A 4.2 kg laser source, 120 mm wide and 290 mm long, sends out its beam 48 mm above its own underside, but the optics in front of it need the beam 88 mm above the housing's floor. Two of these supports, 240 mm apart along the beam, carry the source; M5 screws come up through the floor 45 mm to each side of the beam and go on into the source. An adjuster further on can shift by 2 mm, the source is water-cooled, and the housing is closed and dry; 400 supports are used in a year.

Height is the only dimension here that the beam notices: 88 - 48 = 40 mm. It has to be the same on both supports. A difference of 0.05 mm over their 240 mm spacing tilts the beam by 0.2 mrad, which the adjuster further on takes up easily.

Each support is a block of 6061-T6, 120 mm long like the source is wide, 25 mm broad and 40 mm high. Top and bottom are milled, because a sawn face would leave the height to chance. The 25 mm give a steady foot, and the space between the two supports stays open.

Two 5.5 mm holes pass the long screws straight through. One pair of screws thus clamps floor, support and source together, and the block needs no thread. It stays bare, since a coating would only add to the height.

The model, in CadQuery:

```python
"""Riser."""

import cadquery as cq

CLEARANCE = {3: 3.4, 4: 4.5, 5: 5.5, 6: 6.6, 8: 9}
RISER_H = 40
RISER_W = 25
RISER_L = 120
SOURCE_SCREW_X = 45

riser = (
    cq.Workplane("XY")
    .box(RISER_L, RISER_W, RISER_H, centered=(True, True, False))
    .faces(">Z")
    .workplane(origin=(0, 0, RISER_H))
    .pushPoints([(-SOURCE_SCREW_X, 0), (SOURCE_SCREW_X, 0)])
    .hole(CLEARANCE[5])
)

result = riser
```
